Three motor leads leave a drone's controller housing through a slot between its base and its cover. This part keeps rain and dust out round them.

- Slot: 28 mm wide, 8.2 mm high with the cover down, 4.5 mm deep along the leads.
- Leads: 4.2 mm outside, at the slot's middle and 9 mm each side of it, centred 4.9 mm above the base.
- They already have 7.2 mm wide terminals on their ends, and are screwed down before the cover goes on.
- The cover comes straight down and is drawn tight by screws.
- The leads must come out again for repair.
- 0 to 40 °C, near a warm motor, outdoors.
- 600 a year.

The terminals are wider than the leads, so nothing can be threaded through a closed hole. Each of the three 4.2 mm holes therefore has a 0.5 mm slit to the top edge, and the leads are laid in from above.

The closing cover does the sealing. The piece is 9.2 mm high for a slot of 8.2, so it is squeezed by 1 mm. That displaces 28 × 1 = 28 mm² of its face, while the three slits above the leads are open by only 3 × 0.5 × 2.2 = 3.3 mm². The rubber can bulge only sideways and along the leads, and it shuts them.

EPDM stands weather and warmth. At 3 mm thick, the seal sits within the slot's 4.5 mm depth with room to bulge. The outline is flat, so it is laser cut from sheet, with no mould to pay for. The tightness is to be tested with water.

CAD program (build123d, mm):

```python
"""Lead seal. Drawn lying down: y = 0 stands on the housing's base, and z runs along the leads. The motor's leads are laid in through its slits, and the cover squeezes it shut."""

from build123d import *

BOARD_T = 1.6
PHASE_Y = (-9, 0, 9)
PHASE_NOTCH = 28
ESC_Z = 25
ESC_BOARD_TOP = ESC_Z + BOARD_T
TERMINAL_H = 5
TERMINAL_TOP = ESC_BOARD_TOP + TERMINAL_H
PHASE_Z = TERMINAL_TOP - 1.7
ESC_MOUTH_Z = 33.2
SEAL_T = 3
SEAL_SQUEEZE = 1
POWER_WIRE = 4.2
GRIP_SLIT = 0.5


def round_holes(places, d):
    with Locations(*places):
        Circle(d / 2, mode=Mode.SUBTRACT)


height, leads = ESC_MOUTH_Z + SEAL_SQUEEZE - ESC_Z, [(y, PHASE_Z - ESC_Z) for y in PHASE_Y]
with BuildPart() as seal:
    with BuildSketch():
        Rectangle(PHASE_NOTCH, height, align=(Align.CENTER, Align.MIN))
        round_holes(leads, POWER_WIRE)
        with Locations(*leads):
            Rectangle(GRIP_SLIT, height, align=(Align.CENTER, Align.MIN), mode=Mode.SUBTRACT)
    extrude(amount=SEAL_T)

result = seal.part
```
